At the top of a stacker's moving mast, a leaf chain runs over a pulley on each side. The left pulley turns on this fixed axle, which is held at one end only.

- Datum: the inner face of the mast's steel head block.
- The block has a 30 mm bore, 46 mm deep. An M10 screw can reach in through its far side, with 20 mm of thread past the bore's floor.
- The pulley's bearing is 30 × 62 × 23.8 mm. Its middle must lie 38 mm from the datum, within 0.2 mm, to line up with the chain.
- The bearing's inner ring must be held both ways.
- Each of the chain's two falls pulls down with 7.6 kN when fully laden.
- The pulley is fitted and removed from the free end, with the axle in place.

Both falls pull the same way, so the axle carries 15.1 kN, 38 mm out from the block. At the block's face that is 574 N m on a 30 mm section, or 217 MPa, repeated at every lift. I choose heat-treated 42CrMo4, which yields at 650 MPa or more, and turn it from bar.

The spigot is 29.96 mm in diameter and 45 mm long. It stops 1 mm short of the bore's floor, so the M10 screw always draws the 40 mm collar hard against the block. That collar is 26 mm long and sets the chain line, with the bearing's middle at 37.9 mm.

Spigot and collar meet in a 1.5 mm radius, right where the 217 MPa acts. A sharp corner raises the stress there more than threefold, past 650 MPa, and a fatigue crack can start from it. The radius keeps the peak to about 450 MPa. From no load to full load that is 225 MPa either way of the mean, and this steel, as turned, bears about 250. I ask the block's designer for a 2 mm chamfer at the mouth of the bore, to clear the radius; without it the collar can't seat.

The bearing seat is 29.99 mm, an easy slide for fitting on the truck. Collar and circlip hold the inner ring, with the groove right behind the bearing, where the bending moment has gone. A chamfer at the free end starts the bearing.

CAD program (CadQuery, mm):

```python
"""Left axle."""

import cadquery as cq

PITCH = 1.5
AXLE_D = 30
AXLE_SPIGOT = 45
AXLE_COLLAR = 26
AXLE_ROOT_R = 1.5  # between spigot and collar; a 2 mm chamfer on the block's bore clears it
PULLEY_BEARING_W = 23.8


def blind_thread(body, size, depth):
    """A tapped hole with its core drilled three pitches further."""
    return (
        body.faces("<Z").workplane(origin=(0, 0, 0)).hole(size, depth)
        .faces("<Z").workplane(origin=(0, 0, 0)).hole(size - PITCH, depth + 3 * PITCH)
    )


spigot, d, seat = AXLE_D - 0.04, AXLE_D - 0.01, AXLE_COLLAR + PULLEY_BEARING_W

axle = (
    cq.Workplane("XZ")
    .moveTo(0, -AXLE_SPIGOT)
    .lineTo(spigot / 2 - 1, -AXLE_SPIGOT)
    .lineTo(spigot / 2, 1 - AXLE_SPIGOT)
    .lineTo(spigot / 2, -AXLE_ROOT_R)
    .tangentArcPoint((spigot / 2 + AXLE_ROOT_R, 0), relative=False)
    .lineTo(20, 0)
    .lineTo(20, AXLE_COLLAR)
    .lineTo(d / 2, AXLE_COLLAR)
    .lineTo(d / 2, seat)
    .lineTo(14.3, seat)
    .lineTo(14.3, seat + 1.6)
    .lineTo(d / 2, seat + 1.6)
    .lineTo(d / 2, 54)
    .lineTo(AXLE_D / 2 - 1, 55)
    .lineTo(0, 55)
    .close()
    .revolve(360, (0, 0, 0), (0, 1, 0))
)

result = blind_thread(axle, 10, 24)
```
